- Drives a wire clamp for mains voltage. It turns in place while a threaded steel cage climbs along it.
- Datum: top of the fixed brass bar on which the tip stands, z forward along the axis.
- Cage thread: M2.5 x 0.45, 2.3 mm long. It moves from z 0.8-3.1 (open) to z 3.45-5.75 (shut).
- Above it, a moulded pocket 4.8 mm wide with its roof at z 8.55. The roof has a 3.7 mm hole for the screwdriver.
- The screw must never come out through that hole, and must push the cage back when undone.
- Tightened to 0.4 N·m, which loads it with about 800 N end to end.
- Damp indoor air, -25 to +55 °C.
- 400,000 are needed each year.

Four hundred thousand small screws a year are headed from wire and thread-rolled. Turning them would waste most of a 4.5 mm bar.

The shank is 6.5 mm long, so the head's underside stays 0.75 mm above the cage when it is shut. The thread covers 5.8 mm, just past the cage's highest point. The head is 4.5 mm across, wider than the 3.7 mm hole, which keeps the screw captive. At 1.8 mm high it leaves 0.25 mm under the roof. When the screw is undone, the head bears on that roof and pushes the cage back.

The slot is 0.7 mm wide and 1 mm deep. In the thread, 800 N over 3.39 mm² is 236 MPa of compression. The steel is hardened to class 10.9, which leaves a wide margin there and keeps the slot's edges from burring. A zinc coat protects it.

CAD program (OpenSCAD, mm):

```openscad
// Terminal screw.

$fn = 96;

SCREW_D = 2.5;
SCREW_L = 6.5;
HEAD_D = 4.5;
HEAD_H = 1.8;
HEAD_FILLET = 0.3;
SCREW_SLOT = 0.7;
SLOT_DEPTH = 1;
eps = 0.01;

module screw_profile() {
    polygon(concat(
        [
            [0, 0],
            [SCREW_D / 2, 0],
            [SCREW_D / 2, SCREW_L],
            [HEAD_D / 2, SCREW_L]
        ],
        // rounded rim of the head
        [for (a = [0 : 5 : 90]) [
            HEAD_D / 2 - HEAD_FILLET + HEAD_FILLET * cos(a),
            SCREW_L + HEAD_H - HEAD_FILLET + HEAD_FILLET * sin(a)
        ]],
        [[0, SCREW_L + HEAD_H]]
    ));
}

module screw() {
    difference() {
        rotate_extrude() screw_profile();

        // driver slot
        translate([-(HEAD_D + 1) / 2, -SCREW_SLOT / 2, SCREW_L + HEAD_H - SLOT_DEPTH])
            cube([HEAD_D + 1, SCREW_SLOT, SLOT_DEPTH + eps]);
    }
}

screw();
```
